This middle layer of a processor cold plate, 1,500 a year, passes 0.75 l/min of coolant between a copper cover above and a copper fin base below at 6 bar, proved at 18 bar; its left side stays uncovered, in view, and should look like a heat exchanger. From the plate's middle, x right and y rearward, the cover's inlet is at (0.5, -5.5) and its outlet at (0.5, 15.5), each with a 15 mm spigot hanging 1.5 mm down, while the base's 64 x 60 mm flange is centred on (-2, 1) and carries fins 3.5 mm high over 45 mm in x and 44.65 mm in y, with clear lanes 2.5 mm wide at 8.7 mm either side of centre. A frame round the base, with a 66.6 x 62.6 mm window, pulls down with 600 N in all on M5 screws at (±34, -33), (34, 33) and (-27, 38).

Copper lets the plate be brazed to both neighbours. It is milled from 10 mm plate on both sides: 5.5 mm of body, and a 4 mm skirt that drops into the frame's window with 0.3 mm to spare.

A seat 0.5 mm deep centres the base. Above it lies a 57 x 53 mm room, with 2 mm ribs that stand in the lanes and tie roof to floor. The inlet drops through a 7.5 mm hole into a 13 x 43 mm slot across the fins, so coolant leaves towards both ends. A trough collects it, and a 12 x 4 mm riser lifts it to the outlet plenum. Both plenums are 16 mm wide, 0.5 mm clear of the spigots.

The open side gets 36 sawn grooves, 0.5 mm wide. They stay dry and leave at least 1.5 mm of roof over the coolant. The M5 holes lie outside the wet room, so they can be tapped after brazing.

The model, in FreeCAD:

```python
"""Flow plate."""

import FreeCAD as App
import Part
from FreeCAD import Vector
from math import radians, sin, sqrt, tan


def oblong(x0, y0, x1, y1, radius):
    return [(x0, y0, radius), (x1, y0, radius), (x1, y1, radius), (x0, y1, radius)]


def centred(length, width, radius, x=0, y=0):
    return oblong(x - length / 2, y - width / 2, x + length / 2, y + width / 2, radius)


SOCKET_X = -2
SOCKET_Y = 1
SOCKET = (SOCKET_X, SOCKET_Y)
HALF_L, HALF_W, CORNER = 41, 38.5, 4
BODY_T = 5.5
INSIDE_R, EDGE = 2.5, 0.35
BOSS_X, BOSS_Y = 29.5, -40
LUG_X0, LUG_X1, LUG_Y = -32, -21.5, 44
BAY_X, BAY_Y, SHELF_X0, SHELF_X, SHELF_Y = -21, 33, -28, -1.5, -28.5
SIDES = [(BOSS_X, -HALF_W, INSIDE_R), (BOSS_X + 2, BOSS_Y, 1), (HALF_L - CORNER, BOSS_Y, 0), (HALF_L, BOSS_Y + CORNER, 0),
         (HALF_L, HALF_W - CORNER, 0), (HALF_L - CORNER, HALF_W, 0),
         (LUG_X1, HALF_W, INSIDE_R), (LUG_X1 - 1, LUG_Y, 3), (LUG_X0 + 3, LUG_Y, 4), (LUG_X0, LUG_Y - 3, 0)]
NOSE = [(LUG_X0, HALF_W - 1, INSIDE_R), (CORNER - HALF_L, HALF_W - 1, 0), (-HALF_L, 32.5, 0),
        (-HALF_L, CORNER - HALF_W, 0), (CORNER - HALF_L, -HALF_W, 0)]
STEP = [(BAY_X, 19.5, 1.5), (-10.5, 8.5, INSIDE_R), (-10.5, -8, 6), (-5.5, -18.5, 6), (-5.5, -25.5, 0.6)]
BODY = SIDES + NOSE
REVEAL_X0, REVEAL_X1, REVEAL_Z, REVEAL_W, REVEAL_DEPTH = -35, 27.5, 1.5, 2, 1.5  # groove along the front face
SCREW_D = 5
SCREW_X = 34
SCREW_Y = 33
CORNER_MOUTH = 6.2
COVER_HOLES, NOSE_HOLE = [(SCREW_X, -SCREW_Y), (SCREW_X, SCREW_Y), (-27, 38)], (-SCREW_X, -SCREW_Y)
JIG_D, JIG_MOUTH, JIG_X = 3, 3.8, -37.5  # for the pins of the brazing jig
JIG_HOLES = [(JIG_X, y) for y in (-28, 23, 31.5)]
BAY, BAY_DEPTH = oblong(LUG_X0, 20.5, BAY_X, BAY_Y, INSIDE_R), 2.5
SHELF, SHELF_DEPTH = oblong(SHELF_X0, -HALF_W - 5, SHELF_X, SHELF_Y, INSIDE_R), 1
FIELD_X, FIELD_Y0, FIELD_Y1, FIELD_R, FIELD_DEPTH = -38.5, -27.3, 19.7, 1.2, 0.5
FIELD_NOTCH_Y, SILL = -24.8, 5  # the field clears a hole, and its level runs on over a sill into each pocket
FIELD = [(x, y, FIELD_R) for x, y, *_ in [
    (FIELD_X, FIELD_Y1), (FIELD_X, FIELD_NOTCH_Y), (-35, FIELD_NOTCH_Y), (-33, FIELD_Y0),
    (SHELF_X0, FIELD_Y0), (SHELF_X0, FIELD_Y0 - SILL), (STEP[-1][0], FIELD_Y0 - SILL), *STEP[-2::-1],
    (BAY_X, FIELD_Y1 + SILL), (LUG_X0, FIELD_Y1 + SILL), (LUG_X0, FIELD_Y1)]]
FIELD_Y = (FIELD_Y0 + FIELD_Y1) / 2
GROOVES, GROOVE_PITCH, GROOVE_W, GROOVE_DEPTH, SAW_D = 36, 1.3, 0.5, 3, 25  # the fins are 0.8 thick below their crests
VEE_W, VEE_ANGLE, VEE_DEPTH, VEE_RUN = 0.8, 60, 0.6, 7.2  # a vee along each groove and its run-outs bevels the fins to crests of 0.5
CROSS_X, CROSS_L, CROSS_W, CROSS_DEPTH = -21.5, 45, 1.5, 1
PORT_X, INLET_Y, OUTLET_Y = 0.5, -5.5, 15.5
FINS, FIN_T, FIN_PITCH, FIN_H, FIN_L = 75, 0.25, 0.6, 3.5, 45  # tips and roof are milled to FIN_H from the joint face, within 0.02
FINS_W = (FINS - 1) * FIN_PITCH + FIN_T
RIB_W = 2
RIB_Y = 14.5 * FIN_PITCH
SIDE_TROUGH, END_TROUGH, GUTTER_W, GUTTER_DEPTH = 6, 4, 4, 1  # a gutter in the roof deepens the trough
ROOM_L, ROOM_W, ROOM_R, LAND = FIN_L + 2 * SIDE_TROUGH, round(FINS_W) + 2 * END_TROUGH, 4.5, 3.5
BASE_L, BASE_W, BASE_R = ROOM_L + 2 * LAND, ROOM_W + 2 * LAND, 7  # oblong, so that it seats only with its fins across the slot
ROOF_Z, SEAT_DEPTH, SEAT_PLAY, SKIRT_WALL = 0, 0.5, 0.1, 1
ROOT_Z = ROOF_Z - FIN_H
SKIRT_Z = ROOT_Z - SEAT_DEPTH
SEAT, SKIRT = (centred(BASE_L + 2 * more, BASE_W + 2 * more, BASE_R + more, *SOCKET)
               for more in (SEAT_PLAY, SKIRT_WALL))
SLOT_W, SLOT_L, SLOT_DEPTH = 13, 43, 1.5  # each end is shut by two fins
ROOM, SLOT = centred(ROOM_L, ROOM_W, ROOM_R, *SOCKET), centred(SLOT_W, SLOT_L, ROOM_R, *SOCKET)
FEED_D, RISER_L, RISER_W, PLENUM_D, PLENUM_DEPTH = 7.5, 12, 4, 16, 3
RISER_Y = SOCKET_Y + (ROOM_W - RISER_W) / 2
PLENUM = oblong(PORT_X - PLENUM_D / 2, OUTLET_Y - PLENUM_D / 2, PORT_X + PLENUM_D / 2, RISER_Y + 3, ROOM_R)

ORIGIN, X_AXIS, Z_AXIS = Vector(0, 0, 0), Vector(1, 0, 0), Vector(0, 0, 1)


def outline(corners):
    """A polygon with a radius of its own at each corner."""
    points = [Vector(x, y, 0) for x, y, _ in corners]
    bends = []
    for i, (x, y, radius) in enumerate(corners):
        corner = points[i]
        back = (points[i - 1] - corner).normalize()
        ahead = (points[(i + 1) % len(points)] - corner).normalize()
        half = back.getAngle(ahead) / 2
        reach = radius / tan(half)
        middle = corner + (back + ahead).normalize() * (radius / sin(half) - radius)
        bends.append((corner + back * reach, middle, corner + ahead * reach))
    edges = []
    for i, (start, middle, end) in enumerate(bends):
        edges.append(Part.LineSegment(bends[i - 1][2], start).toShape())
        if corners[i][2]:
            edges.append(Part.Arc(start, middle, end).toShape())
    return Part.Face(Part.Wire(edges))


def prism(corners, z, height):
    """An outline extruded from the level z."""
    return outline(corners).translated(Vector(0, 0, z)).extrude(Vector(0, 0, height))


def slot(length, width):
    """A round-ended face along x, centred on the origin."""
    x, r = (length - width) / 2, width / 2
    a, b, c, d = Vector(-x, -r, 0), Vector(x, -r, 0), Vector(x, r, 0), Vector(-x, r, 0)
    return Part.Face(Part.Wire([
        Part.LineSegment(a, b).toShape(),
        Part.Arc(b, Vector(x + r, 0, 0), c).toShape(),
        Part.LineSegment(c, d).toShape(),
        Part.Arc(d, Vector(-x - r, 0, 0), a).toShape(),
    ]))


def vee(x0, x1, y):
    """A vee with conical ends, centred on x0 and x1."""
    z = BODY_T - FIELD_DEPTH - VEE_DEPTH
    r1 = VEE_W / 2
    r0 = r1 - VEE_DEPTH * tan(radians(VEE_ANGLE / 2))
    section = Part.makePolygon([
        Vector(x0, y - r0, z), Vector(x0, y + r0, z),
        Vector(x0, y + r1, z + VEE_DEPTH), Vector(x0, y - r1, z + VEE_DEPTH),
        Vector(x0, y - r0, z),
    ])
    ends = []
    for x, turn in ((x0, 90), (x1, -90)):
        centre = Vector(x, y, z)
        ends.append(Part.makeCone(r0, r1, VEE_DEPTH, centre, Z_AXIS, 180).rotated(centre, Z_AXIS, turn))
    return Part.Face(section).extrude(Vector(x1 - x0, 0, 0)).fuse(ends).removeSplitter()


def groove_spans():
    """Each open groove's y, and the two x between which it has its full depth."""
    run_out = sqrt(GROOVE_DEPTH * (SAW_D - GROOVE_DEPTH)) + 0.3
    field = prism(FIELD, 0, 1)
    for i in range(GROOVES):
        y = FIELD_Y + (i - (GROOVES - 1) / 2) * GROOVE_PITCH
        strip = Part.makeBox(2 * HALF_L, 0.1, 1, Vector(-HALF_L, y - 0.05, -0.5))
        span = field.common(strip).BoundBox
        yield y, round(span.XMin + run_out, 1), round(span.XMax - run_out, 1)


def hole(x, y, diameter):
    """A cutter for a hole right through the plate."""
    return Part.makeCylinder(diameter / 2, BODY_T - SKIRT_Z, Vector(x, y, SKIRT_Z))


def countersink(x, y, mouth):
    """A cutter for a 90 degree countersink in the top."""
    return Part.makeCone(mouth / 2, 0, mouth / 2, Vector(x, y, BODY_T), Vector(0, 0, -1))


plate = (
    prism(BODY, 0, BODY_T)
    .cut(prism(BAY, BODY_T, -BAY_DEPTH))
    .cut(prism(SHELF, BODY_T, -SHELF_DEPTH))
)
rim = [e for e in plate.Edges
       if e.BoundBox.ZMin > BODY_T - 0.01 and e.CenterOfMass.x < LUG_X0 - 0.1]
plate = plate.makeChamfer(EDGE, rim)
plate = plate.cut(prism(FIELD, BODY_T, -FIELD_DEPTH))
plate = plate.cut(
    slot(CROSS_L + CROSS_W, CROSS_W)
    .rotated(ORIGIN, Z_AXIS, 90)
    .translated(Vector(CROSS_X, FIELD_Y, BODY_T))
    .extrude(Vector(0, 0, -CROSS_DEPTH))
)

vees, saw_cuts = [], []
for y, x0, x1 in groove_spans():  # each groove runs out on the saw's radius
    x = (x0 + x1) / 2
    vees.append(vee(x0 - VEE_RUN, x1 + VEE_RUN, y))
    saw_cuts.append(
        slot(x1 - x0 + SAW_D, SAW_D)
        .rotated(ORIGIN, X_AXIS, 90)
        .translated(Vector(x, y - GROOVE_W / 2, BODY_T - GROOVE_DEPTH + SAW_D / 2))
        .extrude(Vector(0, GROOVE_W, 0))
    )
plate = plate.cut(vees).cut(saw_cuts)

plate = plate.cut(
    slot(REVEAL_X1 - REVEAL_X0 + REVEAL_W, REVEAL_W)
    .rotated(ORIGIN, X_AXIS, 90)
    .translated(Vector((REVEAL_X0 + REVEAL_X1) / 2, -HALF_W, REVEAL_Z))
    .extrude(Vector(0, REVEAL_DEPTH, 0))
)

# Skirt, seat for the fin base, fin room with its ribs, inlet slot and outlet plenum
plate = plate.fuse(prism(SKIRT, 0, SKIRT_Z))
ribs = [
    Part.makeBox(FIN_L, RIB_W, FIN_H, Vector(SOCKET_X - FIN_L / 2, SOCKET_Y + y - RIB_W / 2, ROOT_Z))
    for y in (-RIB_Y, RIB_Y)
]
plate = plate.cut(prism(ROOM, ROOT_Z, FIN_H).cut(ribs))
for corners, z, depth in ((SEAT, SKIRT_Z, SEAT_DEPTH), (SLOT, ROOT_Z, FIN_H + SLOT_DEPTH), (PLENUM, BODY_T, -PLENUM_DEPTH)):
    plate = plate.cut(prism(corners, z, depth))

# gutter
island = centred(ROOM_L - 2 * GUTTER_W, ROOM_W - 2 * GUTTER_W, ROOM_R - GUTTER_W, *SOCKET)
plate = plate.cut(prism(ROOM, ROOF_Z, GUTTER_DEPTH).cut(prism(island, ROOF_Z, GUTTER_DEPTH)))

# riser from the trough to the plenum
plate = plate.cut(
    slot(RISER_L, RISER_W)
    .translated(Vector(PORT_X, RISER_Y, BODY_T))
    .extrude(Vector(0, 0, ROOF_Z - BODY_T))
)

# inlet plenum and feed hole
plate = plate.cut(Part.makeCylinder(PLENUM_D / 2, PLENUM_DEPTH, Vector(PORT_X, INLET_Y, BODY_T - PLENUM_DEPTH)))
plate = plate.cut(hole(PORT_X, INLET_Y, FEED_D))

for x, y in COVER_HOLES:
    plate = plate.cut(hole(x, y, SCREW_D))
plate = plate.cut(hole(*NOSE_HOLE, SCREW_D)).cut(countersink(*NOSE_HOLE, CORNER_MOUTH))
for x, y in JIG_HOLES:
    plate = plate.cut(hole(x, y, JIG_D)).cut(countersink(x, y, JIG_MOUTH))

result = plate.removeSplitter()
Part.show(result)
```
